This upright plate closes the front of a drone's battery bay and carries the battery sockets. Datum: centre line x = 0, wing plane z = 0, in mm.

- Side plates: inner faces at x = ±80, 3 thick, from z = -38 to 30, slotted 30 high about z = -4.
- Two nose rails end in tenons 3 x 14 at x = ±31.5, z = -8.
- Two sockets face aft at x = ±23, z = 49, on spacers 8 in diameter. Each has two M3 screws 34 apart, and leads that pass forward.
- Two fuses, flush with the rear face: 56 x 20 at x = 0 and 26 x 12 at x = 50, both at z = 16.
- Roof: z = 59 within x = ±47, z = 44 out to ±78.
- Pulling a plug takes 60 N.
- At least 1,000 mm² for cooling air.
- 1,000 a year.

Everything here meets one flat plane, so the former is laser cut from 3 mm plywood and glued by its tabs. The main plate is 160 mm wide and fills the space between the side plates. A 30 mm tab on each side goes through their slots.

The sockets sit above the side plates, so a crown 92 mm wide rises to z = 58, with sloping shoulders under the roof. It has four 3.4 mm screw holes and a 21 x 10 mm window behind each socket for the leads.

The fuses sit in fitted openings, which leave 78 mm of wood from z = 10 to 22. The lower edge of the small fuse's opening, z = 10, is the weakest level: a 60 N pull at z = 49 bends it with 60 x 39 = 2,340 N mm, or 20 MPa.

Low down, outboard of the rails' slots, two rounded 28 x 26 mm windows pass about 1,350 mm² of air.

The model, in CadQuery:

```python
"""Front former, drawn lying flat: x runs to starboard, y is the height above the wing plane, and z runs aft from the front face."""

import cadquery as cq

SIDES = (1, -1)  # starboard, port
THRUST_Z = -8
PLY = 3
PLY_PLAY = 0.15
FRAME_X = 80
FRAME_LOW = -38
FRAME_HIGH = 30
RAIL_X = 30
RAIL_HIGH = 6
TAB = 30
FORMER_TAB_Z, RAIL_TAB = -4, 14
XT90 = (21, 12, 26)
XT90_FLANGE = (42, 15, 3)
XT90_HOLES = 34
XT90_X = 23
PANEL_Z = 49
PANEL_TOP_Z = 58
SOCKET_HOLE = 3.4
FUSE_HOLDER = (56, 20, 14)
BRANCH_FUSE = (26, 12, 14)
BRANCH_FUSE_X = 50
FUSE_Z = RAIL_HIGH + FUSE_HOLDER[1] / 2


def slots(places, length, width=PLY):
    return cq.Workplane("XY").pushPoints(places).rect(length + PLY_PLAY, width + PLY_PLAY).extrude(PLY)


def cross_slots(places, length):
    return slots(places, PLY, length)


def rounded_windows(places, length, width, radius):
    return cq.Workplane("XY").pushPoints(places).rect(length, width).extrude(PLY).edges("|Z").fillet(radius)


def former_blank():
    frame = (
        cq.Workplane("XY")
        .center(0, (FRAME_LOW + FRAME_HIGH) / 2)
        .rect(2 * FRAME_X, FRAME_HIGH - FRAME_LOW)
        .extrude(PLY)
    )
    tabs = cq.Workplane("XY").center(0, FORMER_TAB_Z).rect(2 * (FRAME_X + PLY), TAB).extrude(PLY)
    return frame.union(tabs)


def socket_screws():
    return [(side * XT90_X + way * XT90_HOLES / 2, PANEL_Z) for side in SIDES for way in SIDES]


def make_front_former():
    crown = XT90_X + XT90_FLANGE[0] / 2 + 2
    panel = (
        cq.Workplane("XY")
        .polyline([(FRAME_X - 4, FRAME_HIGH), (crown, 43), (crown, PANEL_TOP_Z), (-crown, PANEL_TOP_Z), (-crown, 43), (4 - FRAME_X, FRAME_HIGH)])
        .close()
        .extrude(PLY)
        .edges("|Z")
        .edges(">Y")
        .fillet(3)
    )
    screw_holes = cq.Workplane("XY").pushPoints(socket_screws()).circle(SOCKET_HOLE / 2).extrude(PLY)
    return (
        former_blank()
        .union(panel)
        .cut(cross_slots([(side * (RAIL_X + PLY / 2), THRUST_Z) for side in SIDES], RAIL_TAB))
        .cut(rounded_windows([(side * XT90_X, PANEL_Z - 1) for side in SIDES], XT90[0], 10, 2))  # the sockets' leads
        .cut(screw_holes)
        .cut(slots([(0, FUSE_Z)], *FUSE_HOLDER[:2]))
        .cut(slots([(BRANCH_FUSE_X, FUSE_Z)], *BRANCH_FUSE[:2]))
        .cut(rounded_windows([(side * 56, -14) for side in SIDES], 28, 26, 8))  # cooling air
    )


result = make_front_former()
```
